Background: a 24 kg servo motor stands upright on a small welded stand and drives a pinion below it. The pinion's bearing sits in the stand's foot, so head and foot must stay in line. Four of these parts stiffen the stand, one on each diagonal.

Requirements, measured from the stand's axis and the top of its foot:
- The foot is a disc 230 mm across. A round column 130 mm across rises from its middle.
- The square head's underside is 99 mm up.
- On the diagonals the head has M12 threads right through it, 100 mm from the axis. A tap must come out freely below.
- The foot's screws lie midway between the diagonals.
- Transport jolts of 2 g put about 470 N on the motor, 170 mm over the head.
- 600 are needed a year.

Each piece has to tie foot, column and head together, so it fills the full 99 mm between the two plates. The jolt's moment is greatest at the foot, about 470 x (0.17 + 0.12) = 136 N m with a head some 20 mm thick, so that is where the gusset is widest. It reaches 48 mm out from the column, to 113 mm from the axis, and leaves 2 mm to the disc's rim.

At the top it is only 12 mm wide. It ends 77 mm from the axis there, while the M12 threads begin at 94, so the tap has its way out. The straight slope between the two widths does run out beneath the threads. At 94 mm from the axis it is 99 x (113 - 94) / 36 = 52 mm up, which leaves 47 mm under the head, enough for the tap's end.

I cut it by laser from 8 mm S235, which welds readily to the rest of the stand. It has no holes and no bends, and either face may lie either way.

CAD program (CadQuery, mm):

```python
"""Stand gusset. x runs outward from the column's face, 65 mm from the stand's axis; y runs up from the top of the foot."""

import cadquery as cq

STAND_HEIGHT = 135
STAND_D = 230
STAND_FLANGE = 16
STAND_TUBE, STAND_HEAD, STAND_GUSSET_THICK = (130, 10), 20, 8

STAND_UNDER = STAND_HEIGHT - STAND_HEAD

height = STAND_UNDER - STAND_FLANGE

result = (
    cq.Workplane("XY")
    .polyline([(0, 0), ((STAND_D - STAND_TUBE[0]) / 2 - 2, 0), (12, height), (0, height)])
    .close()
    .extrude(STAND_GUSSET_THICK)
)
```
